Needed at 100,000 a year: a clear cover for the turning gears in a toy rover's oval bowl, 59 x 51 mm at the rim, which also carries the toy's head. With zero at the rim's centre, x forward and z square to the rim, posts 2.2 mm thick and 2.9 mm high stand at (20.4, ±22.2), (-20.4, -22.2) and (-9.6, 20.5); the gears rise to z = 7.1 at x = 10.7 and, nearest the cap, to z = 6.3 at x = 18.7; and a turning 4.4 mm stem, leaning 20° back, passes (-21.4, 17.1, 3.6) to a disc 10 mm across whose underside crosses it at z = 4.8. The disc carries a dish that sweeps 9.7 mm round the stem, from 2.2 mm above that underside. Round the stem the bowl bulges beyond its oval, with a radius of 5.9 mm. The head's neck sits at (9.6, 0, 12.7), leaning 14° forward, and snaps in by two prongs 4 mm wide that catch 4.6 mm below the seat, 2.8 mm before and behind its centre.

The cover must be clear and take a snap fit, so I choose polycarbonate, injection moulded with a wall of 1.35 mm at the top. A cap 13.6 mm high brings its surface within 0.3 mm of the neck's seat and clears the gears.

Four lugs press onto the posts. Three stand outside the oval and are tied to it by gussets. The fourth runs up inside, beside the stem.

The stem leans 20° to the mould's pull. Its hole follows the pull and is 5.8 mm wide, which leaves about 0.4 mm at the closest place. A boss with a top square to the stem, partly sunk into the cap, keeps 1.3 mm under the disc.

The neck's seat has two slots with a ledge hanging under each, so the prongs are long enough to bend. Blades of the mould form the slots from above. Inside, ribs 0.2 mm high draw a globe's grid.

The part in CadQuery (millimetres):

```python
"""Dome."""

from math import atan2, cos, degrees, radians, sin, sqrt, tan
import cadquery as cq

WALL = 1.2
DRAFT, LEAST_DRAFT = 1, 0.6
LIGHT_GRIP = 0.04
COARSE = 0.8
CARRIER_TEETH = 52
DISH_TEETH = 8
RIM_X = 24.4
RIM_Z = 27.3
RIM_TILT = 20
POST_U, POST_Y, POST_D, POST_H, LUG_R, LUG_H = 20.4, 22.2, 2.2, 2.9, 2.4, 4.7
POSTS, INNER_POST = [(POST_U, POST_Y), (POST_U, -POST_Y), (-POST_U, -POST_Y)], (-9.6, 20.5)  # the fourth stands inside, beside the dish
SUN_X, DISH_BEARING = 22.6, 135
DISH_R = COARSE * (CARRIER_TEETH + DISH_TEETH) / 2 + 0.2
DISH_STEM_D = 4.4
DOME_A, DOME_B, DOME_H, DOME_LIP, DOME_WALL, DOME_BOSS_R, DOME_BOSS_Z = 30, 25.6, 13.6, 0.9, 1.35, 6.2, 38
NECK_U, NECK_N, NECK_LEAN, SEAT_R, SEAT_T = 9.6, 12.7, 14, 5.2, 2.4
SLOT_X = 2.8
PRONG_W = 4
PRONG_L = 4.6


def polar(r, angle, origin=(0, 0)):
    return origin[0] + r * cos(radians(angle)), origin[1] + r * sin(radians(angle))


def bearing(a, b):
    return degrees(atan2(b[1] - a[1], b[0] - a[0]))


DISH_X, DISH_Y = polar(DISH_R, DISH_BEARING, (SUN_X, 0))
RIM = cq.Location((RIM_X, 0, RIM_Z), (0, 1, 0), RIM_TILT)
DOME_LEVEL = cq.Plane(RIM.inverse * cq.Location((DISH_X, DISH_Y, DOME_BOSS_Z)))  # top of the dish's boss, in the dome
DOME_BOSS = (DISH_X - RIM_X) / cos(radians(RIM_TILT)), DISH_Y
SEAT = cq.Plane(cq.Location((NECK_U, 0, NECK_N), (0, 1, 0), NECK_LEAN))


def turned(center, *points):
    """Half a section (radius, height) revolved about the vertical through center."""
    return cq.Workplane("XZ", origin=(*center, 0)).polyline(points).close().revolve(360, (0, 0, 0), (0, 1, 0))


def rod(center, r, start, end, draft=DRAFT):
    """An upright cylinder that narrows from start to end."""
    return turned(center, (0, start), (r, start), (r - abs(end - start) * tan(radians(draft)), end), (0, end))


def crush_hole(center, d, depth, grip):
    """A six-sided hole for a round pin of that diameter: the flats crush, and the wall round them isn't stretched."""
    lead = 0.35
    flats = cq.Workplane("XY", origin=(*center, 0)).polygon(6, 2 * (d - grip) / sqrt(3)).extrude(depth)
    return flats.union(turned(center, (0, 0), (d * 0.58 + 0.05, 0), (d / 2 - 0.1, lead), (0, lead)))


def round_cap(depth, low=0):
    a, top = DOME_A - depth * 1.25, DOME_H - depth
    radius = (a * a + (top - DOME_LIP) ** 2) / 2 / (top - DOME_LIP)
    return (
        cq.Workplane("XZ")
        .moveTo(0, low)
        .lineTo(a + 0.03, low)
        .lineTo(a, DOME_LIP)
        .threePointArc((a / 2, top - radius + sqrt(radius * radius - a * a / 4)), (0, top))
        .close()
        .revolve(360, (0, 0, 0), (0, 1, 0))
        .rotate((0, 0, 0), (0, 0, 1), -75)
    )


def cap_form(depth, lines=False):
    """The oval cap, depth under its skin; fine ribs on its inside draw a globe's grid."""
    cap = round_cap(depth, -1 if depth else 0)
    if lines:
        r0, r1 = 1.5, DOME_A - 2.6
        grid = cq.Workplane("XY").polarArray((r0 + r1) / 2, 0, 360, 12).rect(r1 - r0, 0.4).extrude(DOME_H)
        for r in (11.3, 21):
            ring = cq.Workplane("XY").circle(r + 0.2).circle(r - 0.2).extrude(DOME_H)
            grid = grid.union(ring.rotate((0, 0, 0), (0, 0, 1), -75))
        cap = cap.cut(grid.cut(round_cap(depth + 0.2, -1)))
    oval = cq.Matrix([[1, 0, 0, 0], [0, DOME_B / DOME_A, 0, 0], [0, 0, 1, 0]])
    return cq.Workplane(obj=cap.solids().val().transformGeometry(oval))


def dome_form(depth, lines=False):
    """The cap with the dish's boss, whose top is square to the stem and partly sunk into the cap."""
    above = cq.Workplane(DOME_LEVEL).workplane(offset=-depth).box(100, 100, 50, centered=(True, True, False))
    pocket = rod(DOME_BOSS, DOME_BOSS_R + 0.3 + depth, 0, DOME_H, -DRAFT).intersect(above)
    boss = rod(DOME_BOSS, DOME_BOSS_R - depth, -1 if depth else 0, DOME_H).cut(above)
    return cap_form(depth, lines).cut(pocket).union(boss)


def prong_slot(side):
    """It widens upward from the ledge."""
    length, width, height = PRONG_L + 2, 1.8, PRONG_W + 0.2
    spread = 2 * length * tan(radians(LEAST_DRAFT))
    return (
        cq.Workplane("XY", origin=(NECK_U + side * (SLOT_X - width / 2), 0, NECK_N - PRONG_L))
        .rect(width, height)
        .workplane(offset=length)
        .rect(width + spread, height + spread)
        .loft()
    )


dome = dome_form(0)
for u, y in POSTS:
    # two gussets tie each outer lug to the cap
    for angle in (bearing((u, y), (u * 1.12, 0)), bearing((u, y), (u * 0.25, 0))):
        side = 1 if (angle - bearing((u, y), (u * 0.7, 0)) + 180) % 360 > 180 else -1
        gusset = (
            cq.Workplane("XY")
            .box(7, 1, 2.6, centered=(False, True, False))
            .translate((0, 1.3 * side, 0))
            .rotate((0, 0, 0), (0, 0, 1), angle)
            .translate((u, y, 0))
        )
        dome = dome.union(gusset)
dome = dome.cut(dome_form(DOME_WALL, lines=True))

# the inner lug runs up into the cap
dome = dome.union(rod(INNER_POST, LUG_R + 0.02, 0, DOME_H, -LEAST_DRAFT).intersect(cap_form(DOME_WALL / 2)))
for post in [*POSTS, INNER_POST]:
    dome = dome.union(turned(post, (0, 0), (LUG_R, 0), (LUG_R - 0.1, LUG_H - 0.4), (LUG_R - 0.5, LUG_H), (0, LUG_H)))
    dome = dome.cut(crush_hole(post, POST_D, POST_H + 0.1, LIGHT_GRIP))

# seat of the neck, with two slots; under each hangs a ledge, so that the prongs are long enough to bend
slab = cq.Workplane(SEAT).workplane(offset=-SEAT_T).box(40, 40, SEAT_T, centered=(True, True, False))
dome = dome.union(rod((NECK_U, 0), SEAT_R, 5, DOME_H + 2, 0).intersect(slab))
for side in (-1, 1):
    ledge = (
        cq.Workplane("XY", origin=(NECK_U + side * (SLOT_X + WALL / 2), 0, NECK_N - PRONG_L + 0.05))
        .box(WALL, PRONG_W, PRONG_L - 1.55, centered=(True, True, False))
    )
    dome = dome.union(ledge)
for side in (-1, 1):
    dome = dome.cut(prong_slot(side))
dome = dome.cut(rod((DOME_LEVEL.origin.x, DISH_Y), DISH_STEM_D / 2 + 0.7, 0, DOME_H, 0))

result = dome
```
